In a band saw's upper housing, the thin back wall must be stiffened between an upright tube and the right side wall. Datum: floor under the stand's middle, x right, y back, z up.

The wall's face is at y -17; the tube ends at x 77, the side wall begins at 244.5. A strut comes up at x 127 to 157, y -57 to -17, and ends at z 1,570; the roof is at 1,801.

The blade guide's post slides along z through the same space. Post and rack fill x 183 to 216, y -48 to -23; a stop pin reaches forward to -51. The post's guard passes in front, its back at y -60.5.

Feeding wood with 100 N, 448 mm below the post's bearing, makes the 160 mm strut push with 100 x 448 / 160 = 280 N. We build 1,500 a year.

The brace must cross the path of a moving post, and only 9.5 mm is free between the post's pin and its guard. I take a rectangular S235 tube, 40 x 50 x 2 mm, sawn to 167.5 mm and welded in with its 40 mm side reaching forward from the back wall. Its front is then level with the strut's.

A notch 39 mm wide is milled in from the rear. It gives post and rack 3 mm on each side and leaves a strip 5 mm deep at the front. The strip clears the stop pin by 1 mm and the guard by 3.5 mm. It is weak in bending, but keeps both ends in line for welding.

The strut meets the full tube, left of the notch. Even if only the upright tube held the brace, 280 N x 65 mm = 18 N m, or about 4 MPa on 4,400 mm³.

The model, in FreeCAD:

```python
"""Right brace, from the middle of its left end, which lies at x 77, y -37, z 1595 from the floor datum. Here x runs back, y up and z right."""

import FreeCAD as App
import Part
from FreeCAD import Vector

WALL = 2.5
TUBE_WALL = 2
SIDE_X = 247
SIDE_IN = SIDE_X - WALL
TUBE_DEEP = 40
WAY_IN = 32
WAY_W = 20
CROSS_H = 50
WHEEL_X = 25
POST_X = 195.5
POST_W = 25
POST_LEFT = POST_X - POST_W / 2
RACK_X = POST_X + POST_W / 2
RACK_H = 8


def block(x0, x1, y0, y1, z0, z1):
    return Part.makeBox(x1 - x0, y1 - y0, z1 - z0, Vector(x0, y0, z0))


def rounded_bar(w, h, r, length):
    """A bar along z, centred on the axis, with its long edges rounded."""
    bar = block(-w / 2, w / 2, -h / 2, h / 2, 0, length)
    return bar.makeFillet(r, [e for e in bar.Edges if e.BoundBox.ZLength > length / 2])


def box_tube(w, h, length):
    outer = rounded_bar(w, h, 2 * TUBE_WALL, length)
    inner = rounded_bar(w - 2 * TUBE_WALL, h - 2 * TUBE_WALL, TUBE_WALL, length)
    return outer.cut(inner)


def post_notch():
    """Where the post and its rack cross the right brace: from and to along it, and the floor."""
    start = WHEEL_X + WAY_IN + WAY_W
    return POST_LEFT - 3 - start, RACK_X + RACK_H + 3 - start, 5 - TUBE_DEEP / 2


start, end, floor = post_notch()
tube = box_tube(TUBE_DEEP, CROSS_H, SIDE_IN - WHEEL_X - WAY_IN - WAY_W)
result = tube.cut(block(floor, TUBE_DEEP, -CROSS_H, CROSS_H, start, end))
Part.show(result)
```
